Design the bracket that carries one finger of a four-finger claw. Radii r are from the claw's axis, heights h from the underside of its deck.

The deck is 5 mm thick (h 0 to 5), with a notch 6.3 mm wide, open outward from r 13.5, and a 2.4 mm hole through it at r 10. The finger's links turn on M2.5 screws at r 18.5 and r 30, both at h 20. The links' inner faces are 6.2 mm apart, centred on the notch.

Keep clear of:
- the motor below the deck, out to r 6, and its screw heads above, out to r 6.1;
- a hub that comes down to h 12.2, out to r 12;
- a bar 8 mm wide in the middle plane, whose centre line swings from (r 8.5, h 16.7)–(r 15.4, h 36.7), through (r 8.5, h 19.6)–(r 20.9, h 36.8), to (r 8.5, h 34.5)–(r 29.6, h 32.8).

Worst load: 71 N inward, with 0.7 N m tipping the bracket outward. 1,200 a year, for dry rooms.

A side profile 6 mm thick does the whole job: it fits the 6.3 mm notch and leaves 0.1 mm to each link. I print it in ABS lying on that side, so the jaws bend along the layers.

Two jaws reach in to r 7.3, clear of the motor, and hold the deck in a 5.2 mm mouth. An M2 screw at r 10 passes the upper jaw freely and forms its thread in a 1.7 mm hole in the lower one, drawing the mouth shut. The jaws are 5 and 4.2 mm thick. Alone, the lower would see 40 MPa (700 / 17.6 mm³): to be tested.

The upper jaw ends at h 10, which leaves 2.2 mm under the hub for a low screw head.

The inner top corner has a 5.5 mm radius. Square, it would foul the passing bar by up to 1.7 mm; rounded, it clears by 0.5 mm in mid-swing and still leaves 2 mm round the pivot hole.

The model, in CadQuery:

```python
"""Root bracket. Lies flat: x is the radius, y the height over the deck's underside."""

import cadquery as cq

DISC_T = 2.5  # black acrylic; two such discs, one on the other, make the deck
PRINTED = 6  # thickness of the bracket; its filament is ABS, which creeps little under the screws
LEAD_IN = 0.5
EDGE_BREAK = 0.3
M2_HOLE = 2.4
M2_PILOT = 1.7
PIVOT_HOLE = 2.7  # ISO 273 fine for M2.5: a push fit as it prints, a little small
NOTCH_R = 13.5  # floor of the notch that a bracket sits in
BRACKET_SCREW_R = 10
DECK_T = 2 * DISC_T
ROOT_R, ROOT_H = 18.5, 20  # inner root pivot
SPAN = 11.5  # short side of the parallelogram
LINK_W = 8
EYE_R = LINK_W / 2  # of the bracket round its outer pivot
JAW_R = 7.3  # inner end of both jaws
UPPER_JAW, LOWER_JAW = 5, 4.4
JAW_PLAY = 0.2  # a push fit on the discs, which the screw draws shut
HEEL_R = 20.5
SHOULDER_H = 15.5
CORNER_R = 1.5
RELIEF_R = 5.5  # of the inner corner, between the links, which the bar in the middle plane passes as the claw shuts


def led_in(d):
    """The diameters of a printed hole and of the lead-in at its mouth."""
    return d, d + 2 * EDGE_BREAK


def upright(x, y):
    """Selects the outline's corner edge at x, y."""
    return cq.selectors.NearestToPointSelector((x, y, PRINTED / 2))


inner, outer, top = ROOT_R - EYE_R, ROOT_R + SPAN + EYE_R, ROOT_H + EYE_R
jaw_top = DECK_T + UPPER_JAW

bracket = (
    cq.Workplane("XY")
    .polyline([(JAW_R, -LOWER_JAW), (HEEL_R, -LOWER_JAW), (outer, SHOULDER_H), (outer, top), (inner, top), (inner, jaw_top), (JAW_R, jaw_top)])
    .close()
    .extrude(PRINTED)
    .edges(upright(outer, top)).fillet(EYE_R)
    .edges(upright(inner, top)).fillet(RELIEF_R)
    .edges(upright(HEEL_R, -LOWER_JAW)).fillet(CORNER_R)
    .edges(upright(outer, SHOULDER_H)).fillet(CORNER_R)
)

# the jaws' mouth, round both discs of the deck
mouth = (
    cq.Workplane("XY")
    .polyline([
        (JAW_R, -JAW_PLAY - LEAD_IN),
        (JAW_R + LEAD_IN, -JAW_PLAY),
        (NOTCH_R, -JAW_PLAY),
        (NOTCH_R, DECK_T),
        (JAW_R + LEAD_IN, DECK_T),
        (JAW_R, DECK_T + LEAD_IN),
    ])
    .close()
    .extrude(PRINTED)
)

bracket = (
    bracket.cut(mouth)
    .faces(">Z").workplane(origin=(0, 0, 0))
    .pushPoints([(ROOT_R, ROOT_H), (ROOT_R + SPAN, ROOT_H)])
    .hole(PIVOT_HOLE)
    .faces("|Z").edges(cq.selectors.RadiusNthSelector(0)).chamfer(EDGE_BREAK)
)

bracket = (
    bracket.copyWorkplane(cq.Workplane("ZX", origin=(BRACKET_SCREW_R, jaw_top, PRINTED / 2)))
    .pushPoints([(0, 0)])
    .cskHole(*led_in(M2_HOLE), 90, depth=UPPER_JAW)
    .copyWorkplane(cq.Workplane("ZX", origin=(BRACKET_SCREW_R, -JAW_PLAY, PRINTED / 2)))
    .pushPoints([(0, 0)])
    .cskHole(*led_in(M2_PILOT), 90, depth=LOWER_JAW)  # the screw forms its thread in the lower jaw, and clamps the discs
)

result = bracket
```
